A bench mixer rocks a tray of capped blood tubes so that samples neither settle nor clot. This part lies in the tray and carries the tubes, which tip end to end.

- **Tubes:** 15 in one row, 13 × 75 or 13 × 100 mm, with caps up to 16.5 mm across and up to 106 mm long with the cap. At other times, six of up to 30 × 110 mm. Total 0.4 kg.
- **Tray, from the centre of its floor:** 290 mm long with open ends; 111 mm between lips 13.5 mm high; 1.5 mm radius where floor meets lip.
- **Screw heads in the floor:** 7.5 mm across, 0.8 mm proud, on the long centre line at 0 and ±105 mm.
- **Motion:** 25° each way about the tray's length, 25 times a minute. Dry tubes must not slide; wet ones must stay in the tray.
- **Cleaning:** lifts out without tools; autoclaved at 121 °C.
- **Quantity:** 2,000 a year.

Two sets of tubes share one tray, so each face of the pad takes one set.

Silicone stands the autoclave and grips: a 25° tilt needs friction of tan 25° = 0.47, and dry silicone should give over 0.6. Compression moulding suits the shape, which has no undercuts.

- **Grooves:** 15 V-grooves at 18 mm leave 1.5 mm between caps. With half a groove at each end, the pad is 288 mm long, inside the tray's 290.
- **Rims:** 1.5 mm thick and 107 mm apart, they clear a 106 mm tube and catch a wet one.
- **Reverse:** six flutes of 15 mm radius fit the 30 mm tubes. They run the full 110 mm width, since rims would shorten the space; the tray's lips stop these tubes. At 1.2 mm deep, they leave about 1.5 mm under the nearest grooves.
- **Fit:** 0.5 mm a side lets the pad lift out. With the grooves up, its rounded lower edges clear the tray's bends; turned over, its square edges sit about 0.4 mm up on them. Blind recesses, 10 mm across and 0.9 mm deep, clear the screw heads so that it lies flat.

The part in CadQuery (millimetres):

```python
"""Pad."""

import cadquery as cq

TRAY_W = 114
TRAY_T = 1.5
TRAY_SCREWS = (-105, 0, 105)
PLACES, PITCH = 15, 18  # V-grooves for 13 x 75 and 13 x 100 blood tubes
PAD_L, PAD_W = (PLACES + 1) * PITCH, TRAY_W - 2 * TRAY_T - 1
PAD_H, PAD_FLOOR, PAD_RIM, PAD_LAND = 5.5, 2, 1.5, 0.6
FLUTES, FLUTE_PITCH, FLUTE_R, FLUTE_DEEP = 6, 45, 15, 1.2  # across the reverse, for tubes up to 30 x 110
HEAD_ROOM_D, HEAD_ROOM = 10, 0.9  # blind recesses over the tray's screws

groove = cq.Sketch().polygon([
    (0, PAD_FLOOR),
    ((PITCH - PAD_LAND) / 2, PAD_H),
    ((PAD_LAND - PITCH) / 2, PAD_H),
    (0, PAD_FLOOR),
])
grooves = (
    cq.Workplane("XZ")
    .rarray(PITCH, PITCH, PLACES + 2, 1)
    .placeSketch(groove)
    .extrude(PAD_W / 2 - PAD_RIM, both=True)
)
flutes = (
    cq.Workplane("XZ", origin=(0, 0, FLUTE_DEEP - FLUTE_R))
    .rarray(FLUTE_PITCH, FLUTE_PITCH, FLUTES, 1)
    .circle(FLUTE_R)
    .extrude(PAD_W / 2, both=True)
)
head_room = (
    cq.Workplane("XY")
    .pushPoints([(x, 0) for x in TRAY_SCREWS])
    .circle(HEAD_ROOM_D / 2)
    .extrude(HEAD_ROOM)
)

pad = (
    cq.Workplane("XY")
    .box(PAD_L, PAD_W, PAD_H, centered=(True, True, False))
    .faces("<Z")
    .edges("|X")
    .fillet(TRAY_T)
    .cut(grooves)
    .cut(flutes)
    .cut(head_room)
)

result = pad
```
